Background: the output end of a servo motor's housing is open for the winding and for a wiring channel on the cable side. Both must be shut round the turning output.

Requirements, from the housing's end face and the motor's axis, with the cable side at 270°:
- End face: 109 mm across, plus a bulge on the cable side, 54 wide and reaching 60.8 from the axis.
- Openings: 100.2 across, and a channel reaching 58 from the axis.
- M2 threads, 5 deep, on a 104 circle at 15, 65, 115, 165, 225 and 315°; countersunk heads 1.2 high.
- Output boss, 60 across, turns through the middle; the customer's load bolts on 2 mm in front of the end face.
- A turning collar, 67 across, lies 0.5 behind the end face.
- IP40, dry rooms; 1,500 a year.

Only 2 mm lies between the housing's end and the customer's load. The cover is therefore one flat sheet, 1.2 mm thick, with the screw heads sunk flush. That leaves 0.8 mm to a load plate that overhangs the output.

It is laser cut from stainless 304, which needs no coating, and then countersunk. A laser cuts the odd outline as easily as a circle: a 109 mm disc joined to a tab 52 wide, whose end lies 60 mm from the axis. The tab covers the wiring channel and stays just inside the housing's bulge.

The hole is 60.6 mm, 0.3 clear of the output boss all round and well under the 1 mm IP40 probe. The collar behind is wider than the hole, so whatever passes the gap meets a second turn.

The model, in CadQuery:

```python
"""Front cover. Closes the winding and the wiring channel round the output face.
The outer face, with the countersinks, lies at z = 0; z points into the motor, and the housing's end face lies at z = 1.2."""

from math import cos, radians, sin
import cadquery as cq

SHEET_T = 1.2  # as thick as the screws' heads
CSK_D, CSK_HOLE_D = 4.4, 2.4
FRONT_D, FRONT_HOLE_D, FRONT_PCD = 109, 60.6, 104
FRONT_BULGE_R, FRONT_BULGE_W = 60, 52
FRONT_ANGLES = (15, 65, 115, 165, 225, 315)


def polar(r, angle):
    return r * cos(radians(angle)), r * sin(radians(angle))


def on_circle(d, angles):
    return [polar(d / 2, a) for a in angles]


FRONT_SCREWS = on_circle(FRONT_PCD, FRONT_ANGLES)

bulge = (
    cq.Workplane("XY")
    .circle(FRONT_BULGE_R)
    .extrude(SHEET_T)
    .intersect(
        cq.Workplane("XY")
        .center(0, -(FRONT_BULGE_R + 1) / 2)
        .rect(FRONT_BULGE_W, FRONT_BULGE_R + 1)
        .extrude(SHEET_T)
    )
)

cover = (
    cq.Workplane("XY")
    .circle(FRONT_D / 2)
    .extrude(SHEET_T)
    .union(bulge)
    .cut(cq.Workplane("XY").circle(FRONT_HOLE_D / 2).extrude(SHEET_T))
)

# the YX plane faces -z, with its x along y and its y along x
result = (
    cover.copyWorkplane(cq.Workplane("YX"))
    .pushPoints([(y, x) for x, y in FRONT_SCREWS])
    .cskHole(CSK_HOLE_D, CSK_D, 90)
)
```
